Design the main housing of a small ball valve for mains water, 8.6 bar and 70 °C; 300,000 a year. Sizes are in mm from the ball's centre.

- Upstream: 15.88 tube, entering at least 10; 13/16-18 UN nut; sleeve needing a 25° cone at a mouth 22.5 out.
- Inside: 14 ball, bored 7; seat 12.05 across, 2.4 thick, its back at 7.4 upstream.
- Downstream: end piece, M16 x 1, nose at 4.8, 18 collar seating at 10.9 with 20 N m.
- Above: 6.3 stem, fitted from inside. Its 8.4 flange stops at 8.3 height. O-rings, 6.7 across as fitted, sit at 10.1 and 12 and want a 6.35 bore.
- Lever: skirt bore 15, from 11.8 up; boss underside at 15.7. Its 45° lug, inner radius 3.4, reaches down to 13.5. Open, it spans 22.5 to 67.5° anticlockwise from downstream; it turns 90° clockwise and must stop at both ends under 2.5 N m.

The fitter holds this part with a spanner.

The neck for the stem must stand 15.5 mm above the axis, so I use drawn flat CW617N bar with a round edge. Hexagon bar centred on the pipe would need 31 mm across flats. The slug is turned from both ends, the neck and ledges are milled, and the outside is chromed.

The sides stay flat, 20.64 mm apart, for a 13/16 in spanner. The chamber is 15 mm, half a millimetre clear of the ball all round. The seat pocket is 12 mm, a light press. Its floor and the face for the collar set the squeeze on the seats, so their distance is held closely.

The stem's bore opens at 30° to 7.15 mm, so the O-rings enter uncut and the flange still overlaps the shoulder by 0.6 mm a side. A 135° notch in the neck's rim gives the 45° lug its 90°. Its floor at 13.2 mm clears the lug by 0.3 mm and lies above the O-rings.

The model, in FreeCAD:

```python
"""Body."""

import FreeCAD as App
import Part
from FreeCAD import Vector
from math import cos, radians, sin, tan

INCH = 25.4
WATERWAY = 7
INLET_THREAD, INLET_PITCH = 20.64, INCH / 18
INLET_NUT_END = 30.6
INLET_SOCKET, INLET_SOCKET_DEPTH, INLET_SLEEVE_LENGTH = 16, 12.5, 7.5
NUT_LAND, NUT_PLAY = 1.5, 0.1  # the nut's flange, and its play round the tube
CONE_ANGLE, CONE_DEPTH = 25, 2  # the cones in port and nut that close the sleeve's lips on the tube
SLEEVE_LIP = 0.3
LEAD_IN = 0.6  # pitches: the chamfer that starts a thread
BODY_W, BLOCK_START, BLOCK_END = INLET_THREAD, -9.5, 10.9
LEDGE_Z, RIB_W, TOP_Z, NECK_D = 9.1, 15, 10.4, 11
LEDGE_R, HOLLOW_R = 1, 0.4  # the ledges are milled on stock bar with these cutters' radii, not drawn with the bar
NECK_TOP, STOP_Z = 15.5, 13.2  # the ends of a notch in the rim stop the lever; the rest of the rim steadies the stem
CHAMBER_D, CHAMBER_END = 15, 4.8
JOINT_THREAD = 16
JOINT_END = 4.4
STEM_BORE, BORE_LEAD, BORE_LEAD_ANGLE = 6.35, 0.4, 30  # the lead-in's mouth is 0.45 wider than the fitted O-rings
SHOULDER_D, SHOULDER_Z = 8.7, 8.3  # keeps the stem from blowing out
POCKET_D, POCKET_END = 12, 7.4
SKIRT_D = 18.3
LUG_ANGLE = 45
TRAVEL = 90


def slope(angle):
    return tan(radians(angle))


NOTCH = TRAVEL + LUG_ANGLE
# finger tight: both lips of the sleeve touch their cones
INLET_SLEEVE_AT = INLET_NUT_END - NUT_LAND - (SLEEVE_LIP - NUT_PLAY) / slope(CONE_ANGLE) - INLET_SLEEVE_LENGTH
INLET_MOUTH = INLET_SLEEVE_AT + CONE_DEPTH - SLEEVE_LIP / slope(CONE_ANGLE)
INLET_CONE_D = INLET_SOCKET + 2 * CONE_DEPTH * slope(CONE_ANGLE)
INLET_LEAD = LEAD_IN * INLET_PITCH


def outline(points, axis):
    """A half section through (radius, place) points, to be revolved."""
    corners = [Vector(0, radius, 0) + axis * place for radius, place in points]
    return Part.Face(Part.makePolygon(corners + corners[:1]))


def wedge(start, end):
    """The corners of a wedge about the stem between two angles, as long as the skirt is wide."""
    return [(0, 0), *[(SKIRT_D * cos(radians(a)), SKIRT_D * sin(radians(a))) for a in (start, (start + end) / 2, end)]]


def port_outside():
    """The chamfered start of a port's thread, from its mouth."""
    return [(INLET_THREAD / 2 - INLET_LEAD, INLET_MOUTH), (INLET_THREAD / 2, INLET_MOUTH - INLET_LEAD)]


def port_inside():
    """Cone, tube socket and tube stop of a port, from its mouth."""
    floor = INLET_MOUTH - INLET_SOCKET_DEPTH
    return [(INLET_CONE_D / 2, INLET_MOUTH), (INLET_SOCKET / 2, INLET_MOUTH - CONE_DEPTH),
            (INLET_SOCKET / 2, floor), (WATERWAY / 2, floor)]


def block():
    """Round below, spanner flats at the sides, and a rounded ledge and a hollow up to the narrower top."""
    side = [(BODY_W / 2, 0), (BODY_W / 2, LEDGE_Z), (RIB_W / 2, LEDGE_Z), (RIB_W / 2, TOP_Z)]
    corners = [Vector(BLOCK_START, y, z) for y, z in side + [(-y, z) for y, z in reversed(side)]]
    belly = Part.Arc(corners[-1], Vector(BLOCK_START, 0, -BODY_W / 2), corners[0]).toShape()
    profile = Part.Wire(Part.makePolygon(corners).Edges + [belly])
    bar = Part.Face(profile).extrude(Vector(BLOCK_END - BLOCK_START, 0, 0))

    def along(shape, y):
        return [e for e in shape.Edges
                if abs(abs(e.CenterOfMass.y) - y) < 0.01 and abs(e.CenterOfMass.z - LEDGE_Z) < 0.01]

    bar = bar.makeFillet(LEDGE_R, along(bar, BODY_W / 2))
    return bar.makeFillet(HOLLOW_R, along(bar, RIB_W / 2))


origin = Vector(0, 0, 0)
upstream, downstream, up = Vector(-1, 0, 0), Vector(1, 0, 0), Vector(0, 0, 1)
body = block()

# inlet spigot and its tube socket
spigot = outline(
    [(0, INLET_MOUTH), *port_outside(), (INLET_THREAD / 2, -BLOCK_START), (0, -BLOCK_START)], upstream
).revolve(origin, upstream, 360)
body = body.fuse(spigot).removeSplitter()
socket = outline(
    [(0, INLET_MOUTH), *port_inside(), (WATERWAY / 2, 0), (0, 0)], upstream
).revolve(origin, upstream, 360)
body = body.cut(socket)

# thread for the end piece, ball chamber and seat pocket
chamber = outline(
    [(0, BLOCK_END), (JOINT_THREAD / 2, BLOCK_END), (JOINT_THREAD / 2, JOINT_END), (CHAMBER_D / 2, JOINT_END),
     (CHAMBER_D / 2, -CHAMBER_END), (POCKET_D / 2, -CHAMBER_END), (POCKET_D / 2, -POCKET_END), (0, -POCKET_END)],
    downstream
).revolve(origin, downstream, 360)
body = body.cut(chamber)

# neck, its stops, and the stem's bore over its shoulder
neck = Part.makeCylinder(NECK_D / 2, NECK_TOP - TOP_Z, Vector(0, 0, TOP_Z))
body = body.fuse(neck)
corners = [Vector(x, y, STOP_Z) for x, y in wedge(-NOTCH / 2, NOTCH / 2)]
notch = Part.Face(Part.makePolygon(corners + corners[:1])).extrude(Vector(0, 0, NECK_TOP - STOP_Z))
body = body.cut(notch)
bore = outline(
    [(0, 0), (SHOULDER_D / 2, 0), (SHOULDER_D / 2, SHOULDER_Z), (STEM_BORE / 2 + BORE_LEAD, SHOULDER_Z),
     (STEM_BORE / 2, SHOULDER_Z + BORE_LEAD / slope(BORE_LEAD_ANGLE)), (STEM_BORE / 2, NECK_TOP), (0, NECK_TOP)],
    up
).revolve(origin, up, 360)
body = body.cut(bore)

result = body.removeSplitter()
Part.show(result)
```
